- Joins the two side plates of a circuit breaker's drive at the bottom, and holds them to the case's floor. The drive slides in from the front and must come out the same way.
- Datum: midway between the plates; the case's front; the top of the floor pad.
- Side plates: inner faces 100 mm apart. Each has 6.6 mm holes for M6 screws, put in from outside, 22 and 66 mm back and 19.5 mm up.
- Floor pad: 90 mm wide, from 10 to 78 mm back. Its M8 threads lie 32 mm to each side, 22 and 66 mm back. Their screws go in from above.
- Room: between the plates, from 5 to 85 mm back and 60 mm high.
- Load: up to 1 kN fore and aft at the plates' holes, as a latch lands.
- Indoors, up to 40 °C; 2,000 a year.

Two upright plates and a level floor ask for a channel: 100 mm wide outside, 28 mm high and 68 mm deep, as deep as the pad. Cut by laser from 4 mm S235 and bent twice, it needs no tool of its own.

The 1 kN acts 19.5 mm above the pad and tries to tip the foot. Over the 44 mm between floor screws that is 1,000 × 19.5 / 44 = 0.44 kN, or 0.22 kN for each M8.

The floor holes are 9 mm. A 16 mm washer there reaches 40 mm from the middle, and the bend begins at 42, so it lies flat.

The 6.6 mm side holes are drilled after bending, through both walls, which keeps them in line. Weld nuts go behind them, so that nobody has to hold a loose nut in there while turning a screw from outside. The nuts end 41 mm from the middle and the M8 heads 38.5, so a key can pass. The foot is zinc-plated with its nuts on.

The part in CadQuery (millimetres):

```python
"""Mechanism foot. Heights start at the underside of the case's floor, 12.5 below the top of the floor pad."""

import cadquery as cq

BOTH = (-1, 1)

CLEAR = {3: 3.4, 4: 4.5, 5: 5.5, 6: 6.6, 8: 9, 10: 11, 12: 13.5}
SHEET = 2.5
PAD_T, FOOT_T, FOOT_Y = 10, 4, (10, 78)
FOOT_SCREWS = [(s * 32, y) for s in BOTH for y in (22, 66)]
MECH_X = 50  # inner faces of its two plates
FOOT_SIDE_SCREWS = [(22, 32), (66, 32)]

low = SHEET + PAD_T
high = low + 28
inner_x = MECH_X - FOOT_T

# the inside radius of the bends is one thickness
bend_x = MECH_X - 2 * FOOT_T
bend_z = low + 2 * FOOT_T

foot = (
    cq.Workplane("XZ", origin=(0, FOOT_Y[1], 0))
    .moveTo(-MECH_X, high)
    .lineTo(-MECH_X, bend_z)
    .tangentArcPoint((-bend_x, low), relative=False)
    .lineTo(bend_x, low)
    .tangentArcPoint((MECH_X, bend_z), relative=False)
    .lineTo(MECH_X, high)
    .lineTo(inner_x, high)
    .lineTo(inner_x, bend_z)
    .tangentArcPoint((bend_x, low + FOOT_T), relative=False)
    .lineTo(-bend_x, low + FOOT_T)
    .tangentArcPoint((-inner_x, bend_z), relative=False)
    .lineTo(-inner_x, high)
    .close()
    .extrude(FOOT_Y[1] - FOOT_Y[0])
)

foot = foot.cut(cq.Workplane("XY").pushPoints(FOOT_SCREWS).circle(CLEAR[8] / 2).extrude(high))
foot = foot.cut(
    cq.Workplane("YZ").pushPoints(FOOT_SIDE_SCREWS).circle(CLEAR[6] / 2).extrude(MECH_X, both=True)
)

result = foot
```
